In an adjustable water nozzle a baffle stands ahead of the mouth. It is held from behind, through the middle of the stream, by the part wanted here.

Distances run forward from the front face of the holder:
- Holder: a vaned disc, 6 mm thick, with a 10.3 mm centre hole and an M10 lock nut behind it.
- Baffle cone: rests at 148.5 mm on a shoulder that this part must offer. It has a 10.2 mm hole through an 8 mm floor and an 18 mm rear face.
- Baffle: M10 thread, 14 mm deep, starting at 157 mm.
- Barrel: 36 mm bore, ending at 117 mm. The part is tightened with an open spanner while barrel and holder are in place and the baffle is off.
- Pull when the nozzle is shut under test: 3.5 kN.
- Pond water. 6 a year.

The stem works in tension and sits in the waterway, so it should be slim. I take 14 mm bright bar in stainless 303, which threads cleanly and needs no turning on its long middle part. It fills 154 of the bore's 1,018 mm².

Both ends are turned down to M10. The shoulders left behind seat the holder and the cone, 148.5 mm apart. Beside each shoulder a 3 mm relief, 7.7 mm across, lets the parts seat fully. That is the weakest section: 3,500 N / 46.6 mm² = 75 MPa, well under the yield strength of 303.

The rear thread reaches 14 mm behind the holder, enough for the whole lock nut. The front one reaches 12 mm past the cone's floor into the baffle.

Two flats, 11 mm across, lie from 127 to 143 mm. They start 10 mm ahead of the barrel's end, so a spanner reaches them.

CAD program (FreeCAD, mm):

```python
"""Baffle stem. z runs forward; the holder's front face, from which the brief measures, is at z = 37."""

import FreeCAD as App
import Part
from FreeCAD import Vector

STROKE = 12
SPIDER_Z = 31
SPIDER_T = 6
SEAT_AT = 201
STEM_D = 14
BAFFLE_CONE = 30
CONE_FOOT = 8
SEAT_SET = 2.5
STEM_FLATS = (11, 164, 180)
BAFFLE_Z = SEAT_AT + STROKE + SEAT_SET


def section(*points):
    """Half the section of a turned piece from (diameter, z) corners."""
    corners = [Vector(d / 2, 0, z) for d, z in points]
    return Part.Face(Part.makePolygon(corners + corners[:1]))


def spanner_flats(across, start, end):
    """What is milled off a round piece at +y and -y."""
    return [Part.makeBox(2 * across, across, end - start, Vector(-across, y, start)) for y in (across / 2, -1.5 * across)]


STEM_FROM, STEM_TO = SPIDER_Z + SPIDER_T, BAFFLE_Z - BAFFLE_CONE
STEM_ENDS = STEM_FROM - SPIDER_T - 14, STEM_TO + CONE_FOOT + 12

(rear, front), core = STEM_ENDS, 7.7
profile = section((0, rear), (8, rear), (10, rear + 1), (10, STEM_FROM - 3), (core, STEM_FROM - 3), (core, STEM_FROM),
                  (STEM_D, STEM_FROM), (STEM_D, STEM_TO), (core, STEM_TO), (core, STEM_TO + 3), (10, STEM_TO + 3),
                  (10, front - 1), (8, front), (0, front))
stem = profile.revolve(Vector(0, 0, 0), Vector(0, 0, 1), 360)
stem = stem.cut(spanner_flats(*STEM_FLATS))

result = stem
Part.show(result)
```
